- Seals the plastic cap on a robot joint against dust and splashes (IP54).
- It lies on the end of an aluminium barrel, 150 mm outside and 140 mm inside. That end is cut at a slant and falls 48 mm across the 150 mm.
- The cap stops on posts, which leaves 1.4 mm between its rim and the barrel's end all round.
- Three small screws hold the cap; it is thin and must not bulge.
- The cap comes off for service, and the seal should stay on the barrel.
- 1,000 a year.

Three screws in a thin cap can't squeeze a hard seal evenly, so I choose soft closed-cell foam. A 2 mm sheet in a 1.4 mm gap is squeezed by 30 %, and the posts make sure that it is never more.

The barrel is round, but its slanted end is an ellipse. The slope stretches one axis by 5 %: the gasket measures 157.5 × 150 mm outside and 147 × 140 mm inside. It covers the whole face, 5 mm wide at the narrowest.

A flat ring without holes suits a steel-rule die. The foam has an adhesive back, so the ring stays on the barrel when the cap is lifted.

The part in CadQuery (millimetres):

```python
"""Large gasket."""

import math
import cadquery as cq

GASKET_T = 2

d, high, low, room = 150, 79, 31, 140
stretch = math.hypot(d, high - low) / d

result = (
    cq.Workplane("XY")
    .ellipse(stretch * d / 2, d / 2)
    .ellipse(stretch * room / 2, room / 2)
    .extrude(GASKET_T)
)
```
